Four cameras sit inside a robot's round head and look out level, at 90° to each other. They need a window all round that also hides them from view.

- Datum: the head's axis and the top face of the lower ring. That face runs from 254 to 272 mm in diameter.
- The head's top cover begins 9 mm higher. Its rim runs from 276 to 284 mm in diameter.
- The lenses are 8 mm across and centred 4.5 mm above the datum. Their fronts stand 133 mm from the axis.
- The picture must stay clear and alike in every direction.
- No screws may show.
- Indoors, wiped with a cloth. Yearly need: 50.

One ring does for all four cameras, with no joint in any picture. It is turned from smoke-tinted clear acrylic and then polished; the tint hides the lenses.

The two neighbours differ in diameter, so the ring is a short cone, 9 mm high. It starts at 273 mm outside diameter, where its foot is glued to the lower ring, and ends at 282 mm under the cover's rim. At each end 1.5 mm is cylindrical, to give a square edge.

The wall is 2.8 mm measured radially, the same all the way up, so the cone doesn't act as a prism. At the lens's lower edge the gap to the band is 0.7 mm.

The cone itself is 6 mm high and the lens 8 mm, so the bends lie at the edge of the view. Their effect on the picture has to be tested.

The model, in OpenSCAD:

```openscad
// Head band. Smoke-tinted clear acrylic, polished and of one thickness: the cameras look through it.
//
// z is the head's axis, upward; the lower ring's top face is at z = 57.

$fn = 360;

HEAD_R = 142;
HEAD_RIM = 66;

BAND_LOW = 57;

side = [
    [136.5, BAND_LOW],
    [136.5, BAND_LOW + 1.5],
    [HEAD_R - 1, HEAD_RIM - 1.5],
    [HEAD_R - 1, HEAD_RIM]
];
wall = 2.8;

module band() {
    rotate_extrude()
        polygon(concat(
            side,
            [for (k = [len(side) - 1 : -1 : 0]) side[k] - [wall, 0]]
        ));
}

band();
```
